Design the part that ties the rear end of a jib crane's boom to the box head carrying it. The overhanging load tries to lift this end. Heights count from the boom's underside, sideways positions from its centre.

1. The boom is an I-beam 305 mm deep and 127 mm wide, with 14 mm flanges and a 9 mm web. Its rear end is cut plumb.
2. The beam rests on the top edge of the head's rear plate. That plate is 20 mm thick, 420 mm wide and 223 mm high, and its outer face, brushed and unpainted, is flush with the beam's end. Nothing may stand out under the flange there.
3. Six M20 bolts pass through the rear plate's 22 mm holes, 50 mm either side of centre and 43, 116 and 189 mm down. Together they clamp 615 kN.
4. Worst load: 95 kN upward, with 49 kN level pulling the joint apart.
5. The joint must not slip. The boom rocks on the head's front edge, 636 mm away, and its tip is 4,250 mm beyond that.
6. 200 are needed a year, for dusty, unheated workshops.

Slip matters more than strength here. If the joint slid by 2 mm, the tip would drop 2 × 4,250 / 636 = 13 mm. The bolts must therefore hold by friction: 95 / (615 − 49) = 0.17. Paint might not give that, so the clamped face is masked and stays bare.

The part is one flat piece of S355, laser-cut and welded to the beam's end. It is 528 mm high, from the beam's top to the rear plate's lower edge, so one plate spans both neighbours. No seam runs under the lower flange, where the beam must sit flat on the head.

It is 180 mm wide along the bolts and the lower flange. That leaves 29 mm of steel outside each hole and 26 mm beside the flange for a fillet weld. From 152 mm above the beam's underside it narrows to the beam's 127 mm.

At 20 mm thick, the pull through the top pair of holes is 95 kN / (136 × 20 mm) = 35 MPa. The 22 mm holes are still wider than the plate is thick, which suits laser cutting.

The part in FreeCAD (millimetres):

```python
"""Back plate, drawn flat: x runs sideways from the boom's centre, y up from the head's top, z through the thickness.

The head's top lies 2 mm (REAR_DROP) above the boom's underside at this end.
"""

import FreeCAD as App
import Part
from FreeCAD import Vector

REAR_DROP = 2
BEAM_H = 305
BEAM_W = 127
BACK_T, BACK_W, BACK_KNEE = 20, 180, 150
BOOM_HOLE = 22  # for M20
BACK_HOLES = [(y, z) for z in (-45, -118, -191) for y in (-50, 50)]  # from the head's top
BOX_H = 225

top = BEAM_H - REAR_DROP
outline = Part.makePolygon([
    Vector(-BACK_W / 2, -BOX_H, 0),
    Vector(BACK_W / 2, -BOX_H, 0),
    Vector(BACK_W / 2, BACK_KNEE, 0),
    Vector(BEAM_W / 2, top, 0),
    Vector(-BEAM_W / 2, top, 0),
    Vector(-BACK_W / 2, BACK_KNEE, 0),
    Vector(-BACK_W / 2, -BOX_H, 0),
])
plate = Part.Face(outline).extrude(Vector(0, 0, BACK_T))
holes = [Part.makeCylinder(BOOM_HOLE / 2, BACK_T + 2, Vector(y, z, -1)) for y, z in BACK_HOLES]

result = plate.cut(holes)
Part.show(result)
```
